A drone's gyroscope and barometer share a small board that floats on foam, so that the rotors' shake (100 to 150 Hz) doesn't reach them. The board is too light for its foam, and the barometer dislikes draughts. One lid should cure both.

Datum: the middle of the lid's place on the board's upper face, mm.

- Board: 17 wide (x); the lid may use y -6.4 to 6.2, as a socket follows.
- Foam: 1 N/mm in all. Board and parts weigh about 1 g. The whole should ring below 70 Hz.
- Chips: up to 1.2 high, within 14 x 9.5 about the middle.
- Barometer at x 4.4, y -0.2; it needs an air hole, over which a foam pad 6 x 6 x 2 is stuck.
- A metal sheet hangs 7.4 above the board.
- 50,000 a year.

The foam sets the mass. For 70 Hz at 1 N/mm I need 1000 / (2π x 70)² = 5.2 g on it, so the lid must weigh more than 4 g in a place smaller than a fingertip. A plastic lid of 1 g would let the board ring at about 113 Hz, right among the rotors. Zinc is heavy, and die-casts to size at 50,000 a year.

I use the whole width, 17 by 12.4 mm, and a height of 5. With the 2 mm pad that leaves 0.4 mm under the sheet. The hollow is only 1.6 mm deep, enough for the chips, within a rim 0.9 mm wide at its foot. All the rest is solid roof, because here metal is the purpose. That comes to about 5 g, and 6 g on the foam ring at 65 Hz.

That is below 70 Hz, but the lid alone doesn't keep the shake out: at 100 Hz the foam still passes 1 / ((100 / 65)² - 1) = 0.73 of it, at 150 Hz 0.23. No zinc lid that fits here is heavy enough to mend this. So I ask the foam's designer for one half as stiff, 0.5 N/mm in all, and just as high, which keeps the gap under the sheet. On that the same 6 g ring at 46 Hz, and 1 / ((100 / 46)² - 1) = 0.27 of the shake still passes at 100 Hz, 0.10 at 150 Hz. The lid stays as heavy as it is: with the plastic one the board would ring at 80 Hz even on the softer foam.

The port over the barometer is 1.5 mm wide at the hollow and opens upward by 3° a side, so its pin draws. The outer sides lean 1.5° and the hollow's 5°.

The part in OpenSCAD (millimetres):

```openscad
// Sensor lid. A heavy lid with a port over the barometer; its middle is at the origin.

$fn = 96;
eps = 0.01;

SHUT_OFF = 3;                   // degrees where steel shuts on steel
SENSOR_BOARD = [17, 18, 0.8];
BAROMETER = [4.4, 2.6];
LID = [17, 12.4, 5];            // 5 g of zinc over gyroscope and barometer
LID_WALL = 0.9;
LID_ROOM = 1.6;
LID_PORT = 1.5;
LID_Y = (SENSOR_BOARD[1] - LID[1]) / 2;

LID_CORNER = 1.4;
LID_DRAFT = 1.5;
HOLLOW_CORNER = 0.8;
HOLLOW_DRAFT = 5;
HOLLOW_FILLET = 0.4;


// A round boss or pin with draft: d across at z0, wider toward z1.
module post(x, y, z0, z1, d, draft) {
    translate([x, y, z0])
        cylinder(h = z1 - z0, r1 = d / 2, r2 = d / 2 + (z1 - z0) * tan(draft));
}

// The hull of a child set in each corner of a length x width rectangle, r in from its sides.
module corners(length, width, r) {
    hull()
        for (x = [-1, 1], y = [-1, 1])
            translate([x * (length / 2 - r), y * (width / 2 - r), 0])
                children();
}

module lid_hollow() {
    r = HOLLOW_CORNER;
    f = HOLLOW_FILLET;
    a = HOLLOW_DRAFT;
    cz = LID_ROOM - f;
    cx = r - cz * tan(a) - f / cos(a);
    steps = 24;

    corners(LID[0] - 2 * LID_WALL, LID[1] - 2 * LID_WALL, r)
        rotate_extrude()
            polygon(concat(
                [[0, -eps], [r + eps * tan(a), -eps]],
                [for (i = [0 : steps])
                    let (t = a + (90 - a) * i / steps)
                    [cx + f * cos(t), cz + f * sin(t)]],
                [[0, LID_ROOM]]
            ));
}


difference() {
    corners(LID[0], LID[1], LID_CORNER)
        cylinder(h = LID[2], r1 = LID_CORNER, r2 = LID_CORNER - LID[2] * tan(LID_DRAFT));
    lid_hollow();
    post(BAROMETER[0], BAROMETER[1] - LID_Y, LID_ROOM - 0.1, LID[2] + 1, LID_PORT, SHUT_OFF);
}
```
